Design the underside skin of an unmanned aircraft's left outer wing. Twenty are wanted a year, and the whole aircraft is built to a tight price.

Datum: the wing joint's plane and the elevons' hinge line. The wing runs 1,423 out from the joint to a rounded tip, and the skin must follow its loft. It meets the upper skin along the leading edge. At the back it should lap the elevons' round noses, which reach about 13 forward of the hinge line at the tip and 23 at the root.

Ribs, up to 349 apart, and spars and stringers, at most 140 apart behind the front spar and 190 ahead of it, support it from inside and are bonded to it. They end at the last rib, 1,222 out, as do the elevons. Past it the skin is bonded only to the upper skin, round the edge, and to a fixed tip block at the back. Two servos must come out downwards for service. Their ribs are 269 and 879 out, and their cases are centred 103 ahead of the hinge line. Each case is 64 × 26 × 61, with ears 90 long, and slides outboard before it drops. A screwed cover closes each opening.

Air load is about 1.4 kPa at 3.5 g, in rain and sun.

At 20 a year and a tight price, a vacuum-formed skin beats one laid up by hand: one simple tool, and a short cycle each time. Polycarbonate is tough enough for knocks in handling. It is far less stiff than a laminate, so the close supports matter.

With 2 mm sheet, a strip 140 wide held at both edges bends about 0.8 mm under 1.4 kPa, which the shape can bear. Ahead of the front spar a flat strip 190 wide would bend 2.7 mm, but the nose's curve stiffens the sheet there. Past the last rib, the 201 mm out to the tip would bend 3.3 mm if it were flat; there the rounding of the tip stiffens it.

The loft is carried 1.5 mm past the parting, so the rim has draft and leaves the tool. The back edge stops 12 mm ahead of the hinge line and laps the elevons' noses.

Each servo opening is two 89 mm holes run together, 137 long across the span, centred 308 and 918 out and 97 ahead of the hinge line. The servo slides clear of its rib, turns and comes down. Four 4.5 mm holes round each opening, on 124 × 76, take the cover's screws. The outside is painted.

The model, in CadQuery:

```python
"""Left lower wing skin, in the aircraft's coordinates.

x runs out from the aircraft's centre line, with the wing joint's plane at 660; y runs aft, with the hinge line at 1632; z runs up from the chord plane.
"""

import math
import cadquery as cq

STATION = 100  # the rows below hold one value for each station out from the centre line, and run on straight
LEAD = [-20, 8, 103, 260, 486, 648, 745, 809, 855, 893, 928, 963]
TRAIL = [1842, 1842, 1842, 1842, 1842, 1842, 1840, 1834, 1827, 1820, 1812, 1804]
BELLY = [10.2, 10, 9.4, 8.2, 6.6, 5.3, 4.6, 4.5, 4.5, 4.5, 4.5, 4.5]  # per cent of the chord
ENGINE_BULGE = [64, 58, 22, 0, 0, 0, 0, 0, 0, 0, 0, 0]
FOIL = (1.6, 0.55, 2.6, 3.7)  # aft slope, straight from, nose fullness, hollow
TIP_X, TIP_ROUND, TIP_LEAD, TIP_TRAIL = 2083, 150, 120, 90
SINK = 1.5  # the mould line starts past the parting, which gives the rims their draft
OUTSIDE = 2
WING_INSIDE = 0
SEAM = 0.17
RIM = SEAM / 2
ROOT_X = 660
HINGE_Y, SHROUD = 1632, 12
WING_END = HINGE_Y - SHROUD
ELEVONS = {"Inner elevon": (664, 1276, 950, 11, (710, 995, 1230)), "Outer elevon": (1280, 1882, 1560, 9, (1325, 1605, 1835))}  # ends, horn, hinge height, hinges
COVER_AT = (18, -97)
COVER_SCREWS = (124, 76)
COVER_HOLE, COVER_REACH = 89, 48  # two holes run together: the servo slides out of its rib and drops through the outer one


def sin(angle):
    return math.sin(math.radians(angle))


def faired(row, x):
    """A fair curve that follows a row of station values, without quite meeting them."""
    k, t = divmod(abs(x) / STATION, 1)
    a, b, c, d = (row[abs(i)] if i < len(row) else row[-1] + (row[-1] - row[-2]) * (i - len(row) + 1) for i in range(int(k) - 1, int(k) + 3))
    return (a * (1 - t) ** 3 + b * (3 * t**3 - 6 * t * t + 4) + c * (-3 * t**3 + 3 * t * t + 3 * t + 1) + d * t**3) / 6


def foil(u, full):
    """The aerofoil, of height 1; it sinks away as a tip rounds off."""
    slope, straight, nose, hollow = FOIL
    return full * (slope * (1 - u) - max(1 - u / straight, 0) ** 3 * (slope - nose * u**0.5 + hollow * u)) - (1 - full) * u * (1 - u)


def fullness(span, tip, length):
    return math.sqrt(1 - (max(span - tip + length, 0) / length) ** 2)


def wing_line(x, u):
    """The mould line of body and wing at x and at the share u of the chord: (y, depth below the chord plane)."""
    full = fullness(abs(x), TIP_X, TIP_ROUND)
    lead, trail = faired(LEAD, x) + TIP_LEAD * (1 - full), faired(TRAIL, x) - TIP_TRAIL * (1 - full)
    depth = (trail - lead) * faired(BELLY, x) / 100
    return lead + (trail - lead) * u, depth * foil(u, full) + faired(ENGINE_BULGE, x) * u * u - SINK


def skin_point(x, u, out):
    """The point that stands out from the mould line, and the normal there."""
    (y, z), (ya, za), (yb, zb) = wing_line(x, u), wing_line(x + 1e-3, u), wing_line(x, u + 1e-6)
    n = cq.Vector(1, (ya - y) * 1e3, (za - z) * 1e3).cross(cq.Vector(0, (yb - y) * 1e6, (zb - z) * 1e6)).normalized()
    return cq.Vector(x + n.x * out, y + n.y * out, -(z + n.z * out)), cq.Vector(n.x, n.y, -n.z)


def share(x, y):
    lead, trail = wing_line(x, 0)[0], wing_line(x, 1)[0]
    return (y - lead) / (trail - lead)


def seat(x, y, out):
    """A place on that surface, z pointing out."""
    point, normal = skin_point(x, share(x, y), out)
    return cq.Plane(origin=point, xDir=cq.Vector(0, -1, 0).cross(normal), normal=normal)


TIP_TURNS = (0, 11, 22, 33, 44, 55, 65, 75, 85)
SECTIONS = [640, 680, 730, 790, 860, 940, 1040, 1160, 1300, 1440, 1570, 1680, 1770, 1840, 1890, *(TIP_X - TIP_ROUND * (1 - sin(a)) for a in TIP_TURNS)]


def dome(out):
    """All that lies above the lower surface, lofted through its aerofoil sections."""
    ts = [0.002 + k / 24 for k in range(25)]
    sections = [
        cq.Wire.assembleEdges([cq.Edge.makeSpline([skin_point(x, 1.04 * t * t, out)[0] for t in ts], parameters=ts)])
        for x in SECTIONS
    ]
    surface = cq.Workplane(obj=cq.Solid.makeLoft(sections)).faces("%BSPLINE").val()
    return cq.Solid.extrudeLinear(surface, cq.Vector(0, 0, 300))


def cover_place(name):
    return seat(ELEVONS[name][2] + COVER_AT[0], HINGE_Y + COVER_AT[1], OUTSIDE + 0.1)


def make_left_lower_wing_skin():
    """A formed skin between two bodies, trimmed to its plan and to the parting."""
    skin = (
        cq.Workplane("XY", origin=(ROOT_X + RIM, 700, -RIM))
        .rect(TIP_X + 20 - ROOT_X - RIM, WING_END - 700, centered=False)
        .extrude(-260)
        .intersect(cq.Workplane(obj=dome(OUTSIDE)))
        .cut(cq.Workplane(obj=dome(WING_INSIDE)))
    )
    for name in ELEVONS:
        cover = cq.Workplane(cover_place(name)).workplane(offset=-30)
        for x in (COVER_REACH / 2, -COVER_REACH / 2):
            skin = skin.cut(cover.moveTo(x, 0).circle(COVER_HOLE / 2).extrude(60))
        skin = skin.cut(cover.rarray(*COVER_SCREWS, 2, 2).circle(4.5 / 2).extrude(60))
    return skin


result = make_left_lower_wing_skin()
```
